- The gripping surface of a powered wheel that spins a granite curling stone before release.
- Wheel: aluminium, with a cylindrical rim 106 mm across and 20 mm wide. A flange 114 mm across borders one side of the rim.
- The stone presses radially against it. Neither that flange nor a leg hub of 108 mm diameter just above the wheel may touch the stone.
- Drive: 1.5 N m, briefly 3 N m, both directions, up to 60 rpm.
- Frost and water at -10 °C; storage up to 35 °C.
- Four needed each year, replaceable in our own shop.

Granite must touch rubber and nothing else. I make the ring 118 mm across, so it stands 2 mm proud of the flange and 5 mm proud of the hub. That leaves a rubber layer just under 6 mm thick.

At 3 N m the pull at the surface is 3/0.059 = 51 N. The stone touches the ring at one place only, so the glue beneath that place carries most of it. Even on a patch of just 10 x 20 mm that is 51/200 = 0.26 MPa, so adhesive holds it easily and no keys or grooves are needed. The bore is 0.1 mm larger than the rim to leave room for the glue.

Natural rubber stays soft at -10 °C. A moulded tyre would need a tool for four pieces a year. A plain ring can instead be cut from 20 mm sheet, nicks included: thirty-six half-rounds, 1.2 mm deep, about 10 mm apart.

The part in FreeCAD (millimetres):

```python
"""Wheel tread."""

import FreeCAD as App
import Part
from FreeCAD import Vector

TREAD_W = 20
WHEEL_R = 59
WHEEL_RIM_R = 53

tread = Part.makeCylinder(WHEEL_R, TREAD_W)
tread = tread.cut(Part.makeCylinder(WHEEL_RIM_R + 0.05, TREAD_W))

groove = Part.makeCylinder(1.2, TREAD_W, Vector(WHEEL_R, 0, 0))
grooves = [groove.rotated(Vector(0, 0, 0), Vector(0, 0, 1), i * 360 / 36) for i in range(36)]
tread = tread.cut(grooves).removeSplitter()

result = tread
Part.show(result)
```
